Design the stationary jaw of locking pliers that hold a clutch hub or flywheel against 100 N m. The datum is the other jaw's pivot, with x negative toward the work. The jaw sits in a 4 mm gap between sheet cheeks, on 5 mm rivets at (-15.3, 14.5) and (17.7, 8.9). The handle's crown roofs it at y = 27 above x = -28, 23.5 above -1 and 18.4 above 21. The other jaw has a boss of 6.5 mm radius round the pivot and a straight rear edge 6.5 mm behind it, which must be stopped about 55° from shut. Both jaws shut on y = -4. Near x = -150 this one enters a hub groove 4 mm wide and 3 mm deep, at least 20 mm below itself, leaning up to 25°. On its other face, at (-134, 7.5), it carries an 8 mm pin with a 6.5 mm shank and a small root radius. The groove pushes with 1,000 N, or the pin with 1,670 N, mostly along the jaw; the sideways load reaches 531 N. Make 20,000 a year, for oily, damp workshops.

The 4 mm gap sets the plate. C45 is blanked, its end bent down square, then hardened to 44 HRC, bevelled and nickel plated.

The blade is 30 mm wide and tapers to 22.5 mm at the bend, which has a 6 mm inside radius. The tip reaches 27 mm below the plate and narrows to 12 mm. Its entering edge is bevelled 1.5 mm over 5 mm, because a square 4 mm edge leaning 25° would need a groove 5 mm wide.

The pin's hole has a 7 mm countersink to clear the root radius. It leaves 18 mm of plate, which sees 944 × 29 / 48 = 570 MPa with the load at the tip's end, about half the yield strength of C45 at 44 HRC.

Round the pivot the tang is cut away to 7 mm radius, 0.5 mm clear of the boss. That leaves a neck about 14 mm wide under the crown, the weak point if the tool is overtightened. The tang's sloping lower edge meets the other jaw's rear edge as the open stop.

CAD program (CadQuery, mm):

```python
"""Fixed jaw."""

import math

import cadquery as cq

PLATE = 4                                  # thickness
TIGHT_HOLE = 5.1
FIXED_ANGLE = 7
INNER_EDGE = -4                            # the jaws shut on this line
JAW_WIDTH, NECK_WIDTH, TIP_WIDTH = 30, 22.5, 12
TAPER_X, BEND_X = -110, -143
BEND_R = 6                                 # the least that this steel bears
TIP_DEPTH, TIP_R = 29, 1.5                 # from the middle of the plate; its corners
DROP = BEND_R + PLATE / 2                  # the bend ends so far under the middle of the plate
NOSE = BEND_X - BEND_R - PLATE             # x of the tips' outer faces
BEVEL_DEPTH, BEVEL_WIDTH = 1.5, 5          # along the edge that enters the hub's groove
NOTCH = 7
FIXED_TANG = [(-NOTCH, INNER_EDGE, 2), (-NOTCH, NOTCH, 6.9), (2.4, NOTCH, 6.9), (20.5, -6.9, 5), (26.5, 2, 8), (26.5, 15.2, 6),
              (-6, 22.5, 200), (-30, 25.5, 40), (-60, INNER_EDGE + JAW_WIDTH, 200)]
PIN_X, PIN_INSET = -134, 11.5
PIN_HOLE = 6.5
PIN_SINK = 7
JAW_RIVETS = [(-17, 12.5), (16.5, 11)]


def turned(point, angle):
    x, y = point
    a = math.radians(angle)
    return x * math.cos(a) - y * math.sin(a), x * math.sin(a) + y * math.cos(a)


FIXED_HOLES = [turned(p, -FIXED_ANGLE) for p in JAW_RIVETS]


def outline(rows):
    """The face inside corners (x, y, radius)."""
    points = [row[:2] for row in rows]
    sketch = cq.Sketch().polygon([*points, points[0]])
    for x, y, radius in rows:
        if radius:
            sketch = sketch.vertices(cq.selectors.NearestToPointSelector((x, y, 0))).fillet(radius).reset()
    return sketch


def jaw_outline(side, root):
    """The flat of a jaw up to the bend; side is 1 for the fixed jaw and -1 for the moving one."""
    return [(BEND_X, INNER_EDGE, 0), *root, (TAPER_X, INNER_EDGE + side * JAW_WIDTH, 30), (BEND_X, INNER_EDGE + side * NECK_WIDTH, 0)]


def pin_place(side):
    return PIN_X, INNER_EDGE + side * PIN_INSET


side = 1
root = FIXED_TANG
holes = FIXED_HOLES
hole_d = TIGHT_HOLE

flat = (
    cq.Workplane("XY", origin=(0, 0, -PLATE / 2))
    .placeSketch(outline(jaw_outline(side, root)))
    .extrude(PLATE)
)

bend = (
    cq.Workplane("YZ", origin=(BEND_X, 0, 0))
    .center(INNER_EDGE + side * NECK_WIDTH / 2, 0)
    .rect(NECK_WIDTH, PLATE)
    .revolve(90, (0, -DROP, 0), (-1, -DROP, 0))
)

tip = [(0, -DROP, 0), (NECK_WIDTH, -DROP, 0), (TIP_WIDTH, -TIP_DEPTH, TIP_R), (0, -TIP_DEPTH, TIP_R)]
tip_plate = (
    cq.Workplane("YZ", origin=(NOSE, 0, 0))
    .placeSketch(outline([(INNER_EDGE + side * y, z, r) for y, z, r in tip]))
    .extrude(PLATE)
)

bevel = (
    cq.Workplane("XY")
    .polyline([(NOSE, INNER_EDGE), (NOSE + BEVEL_DEPTH, INNER_EDGE), (NOSE, INNER_EDGE + side * BEVEL_WIDTH)])
    .close()
    .extrude(-TIP_DEPTH)
)

jaw = (
    flat.union(bend)
    .union(tip_plate)
    .cut(bevel)
    .copyWorkplane(cq.Workplane("XY", origin=(0, 0, PLATE / 2)))
    .pushPoints(holes)
    .hole(hole_d)
    .pushPoints([pin_place(side)])
    .cskHole(PIN_HOLE, PIN_SINK, 90)
)

result = jaw
```
